Design the cover over the encoder room at the back of a servo motor. It is opened only to reach the encoder and its cable plug.

It drops into a round recess, 94.4 mm across and 3 mm deep, and nothing may stand proud of the rear face. In the recess floor, a 1.5 mm O-ring lies in a groove between radius 44.5 and 46.5, 1.15 mm deep. Four blind M3 threaded holes lie inside that ring, on a 79 mm circle at 45 degrees, each in a boss that ends level with the recess floor and is 6.5 mm across there. The nearest piece underneath ends 1 mm below the recess floor.

The only load is the pressure of the seals. The motor stands in coolant spray and must reach IP65, so water may not creep in past the screws either. 12,000 a year.

A flat disc does the job: 94 mm across and 3 mm thick, blanked and pierced from 5052-H32 sheet. It fills the recess flush and presses the large O-ring by 0.35 mm.

The screws sit inside that ring, so each hole is a leak of its own. I recess the underside round each one, 6 mm across and 0.75 deep, for a 4 × 1 O-ring, which is squeezed by a quarter. From above, the holes are countersunk at 90 degrees so that M3 heads lie flush. The countersink takes 1.7 mm and the ring's seat 0.75, which leaves about 0.6 mm of plain hole between them. That is what sets the 3 mm sheet: at 2 mm the two cuts would meet. The underside is otherwise flat and stays clear of the encoder.

The part in CadQuery (millimetres):

```python
"""Rear lid."""

from math import cos, radians, sin
import cadquery as cq

CLEAR = {2: 2.2, 3: 3.4, 4: 4.5, 5: 5.5}
LID_D = 94
LID_T = 3
LID_PCD = 79
SCREW_RING_SEAT = (6, 0.75)


def polar(r, angle):
    return r * cos(radians(angle)), r * sin(radians(angle))


def bolt_circle(d, count, start):
    return [polar(d / 2, start + 360 * k / count) for k in range(count)]


LID_HOLES = bolt_circle(LID_PCD, 4, 45)

seats = (
    cq.Workplane("XY")
    .pushPoints(LID_HOLES)
    .circle(SCREW_RING_SEAT[0] / 2)
    .extrude(SCREW_RING_SEAT[1])
)

lid = (
    cq.Workplane("XY")
    .circle(LID_D / 2)
    .extrude(LID_T)
    .faces(">Z")
    .workplane(origin=(0, 0, LID_T))
    .pushPoints(LID_HOLES)
    .cskHole(CLEAR[3], 2.24 * 3, 90)
    .cut(seats)
)

result = lid
```
